The open slot on top of a linear axis must stay closed while a slide travels along it. A band does this: it lies still on the profile and passes through the slide.

- Slot 56 wide, in a profile 846 long.
- Magnetic strips, flush with the top, lie 30 to 35 from the middle on each side and must hold the band down.
- Each end is clamped 9 mm deep in a housing.
- The slide lifts the band by 14 mm, up and down again over 55 mm at each end, with bend radii of 57.5. Its tunnel is 70 wide.
- Slide speed 5 m/s; life 5,000 km, or ten million strokes.
- Fingers, wires and chips from 1 mm up stay out (IP40), and most of the dust.
- 2,000 a year.

Two demands pick the material: the band must be magnetic and must spring back every time. Hard-rolled 301 stainless does both; soft 304 would barely hold to the magnets.

Thickness follows from the bend. At 0.15 mm and a 57.5 mm radius the stress is 190,000 x 0.15 / (2 x 57.5) = 250 MPa, moderate for hard strip that bends several times in each of ten million strokes. Doubling the thickness would double it.

The width of 68 covers 4 mm of each magnet and leaves 1 mm a side in the tunnel. The length is 846 plus two clamped ends of 9, plus 2.3 for each of the two ramps: about 869 mm.

It is sheared to length from slit coil with rounded edges, and made flat with no holes, since the clamps hold it by pressure alone. Its life over the ramps remains to be tested.

CAD program (OpenSCAD, mm):

```openscad
// Cover strip, drawn as it lies with the slide 130 mm toward -x from the profile's middle.
//
// x counts from the slide's middle, z from the profile's base, 76 mm below its top.

$fn = 360;

PROFILE_L = 846;
PROFILE_H = 76;
SLIDE_X = -130;
STRIP_W = 68;
STRIP_IN = 9;
STRIP_T = 0.15;
STRIP_LIFT = 14;
CREST_X = 103;
RAMP_L = 55;
RAMP_ANGLE = 2 * atan(STRIP_LIFT / RAMP_L);
RAMP_R = RAMP_L / 2 / sin(RAMP_ANGLE);
SIDES = [1, -1];

// The line that lies level above the strip's underside, from the slide's middle to x1.
function ramp(level, x1) =
    let (
        over = RAMP_R - STRIP_T / 2 + level,
        under = RAMP_R + STRIP_T / 2 - level,
        top = PROFILE_H + STRIP_LIFT + level,
        foot = CREST_X + RAMP_L,
        steps = ceil($fn * RAMP_ANGLE / 360),
        turn = RAMP_ANGLE / steps
    )
    concat(
        [[0, top]],
        [for (i = [0:steps])
            [CREST_X + over * sin(i * turn), top - over + over * cos(i * turn)]],
        [for (i = [steps - 1:-1:0])
            [foot - under * sin(i * turn), PROFILE_H + level + under - under * cos(i * turn)]],
        [[x1, PROFILE_H + level]]
    );

// The side view of a layer that follows the strip.
module band(low, high, x1) {
    lower = ramp(low, x1);
    upper = ramp(high, x1);
    polygon(concat(lower, [for (i = [len(upper) - 1:-1:0]) upper[i]]));
}

reach = PROFILE_L / 2 + STRIP_IN;

rotate([90, 0, 0])
    linear_extrude(height = STRIP_W, center = true)
        union() {
            for (end = SIDES)
                mirror([end < 0 ? 1 : 0, 0, 0])
                    band(0, STRIP_T, reach - end * SLIDE_X);
        }
```
